A 23 kg cleaning drone lands on two runners. Design one of them.

- Two joints hold it, centred 55 mm either side of its middle. Each is 47 mm long with a 20.25 mm bore, and has a 3.3 mm cross-hole at its centre to fix its place.
- It must reach at least 200 mm either way from the middle, so that the long lance in front does not tip the craft.
- Foam sleeves with a 19.4 mm bore are pushed over it from the ends.
- A plastic plug with a 17.8 mm stem is glued into each end.
- Worst landing: 2 g, with half the load on the tip of one runner, 230 N.
- Wet paving, grass and gravel.
- 200 a year.

The joints and sleeves ask for something round and 20 mm across, so a length of drawn tube needs only sawing and drilling.

I make it 460 mm long, 230 mm each way. From the joint's edge to the tip is then 151.5 mm, and 230 N bends it with 35 N m. A 1 mm wall has a section modulus of 270 mm³, so the stress is 129 MPa. In 6061-T6 that is about half of yield. The 18 mm bore leaves the plugs 0.1 mm all round for glue; a thicker wall would add mass and shut them out.

Two 3.3 mm holes pass through both walls, 175 and 285 mm from one end, for the rivets that place the joints. The tube is anodised black against wet ground.

The part in build123d (millimetres):

```python
"""Skid; z runs along it from one end, so its middle is at SKID_L / 2."""

from build123d import *

LEG_Y = 55
SKID_L = 460
BAR_D = 20
TUBE_WALL = 1
RIVET_HOLE = 3.3
DOWN = (Align.CENTER, Align.CENTER, Align.MAX)
BOTH = (1, -1)
TO_X = Rot(0, 90, 0)


def drill(d, depth):
    Cylinder(d / 2, depth, align=DOWN, mode=Mode.SUBTRACT)


def tube(d, bore, length, *drilled):
    """drilled: (mouth, diameter, depth)"""
    with BuildPart() as piece:
        with BuildSketch():
            Circle(d / 2)
            Circle(bore / 2, mode=Mode.SUBTRACT)
        extrude(amount=length)
        for mouth, hole, depth in drilled:
            with Locations(mouth):
                drill(hole, depth)
    return piece.part


def cross_hole(d, z, angle, hole, walls=2):
    """A hole through one or both walls of a tube, from the side at that angle."""
    return Rot(0, 0, angle) * Pos(d / 2, 0, z) * TO_X, hole, walls * d / 2


SKID_HOLES = [cross_hole(BAR_D, SKID_L / 2 + end * LEG_Y, 0, RIVET_HOLE) for end in BOTH]

result = tube(BAR_D, BAR_D - 2 * TUBE_WALL, SKID_L, *SKID_HOLES)
```
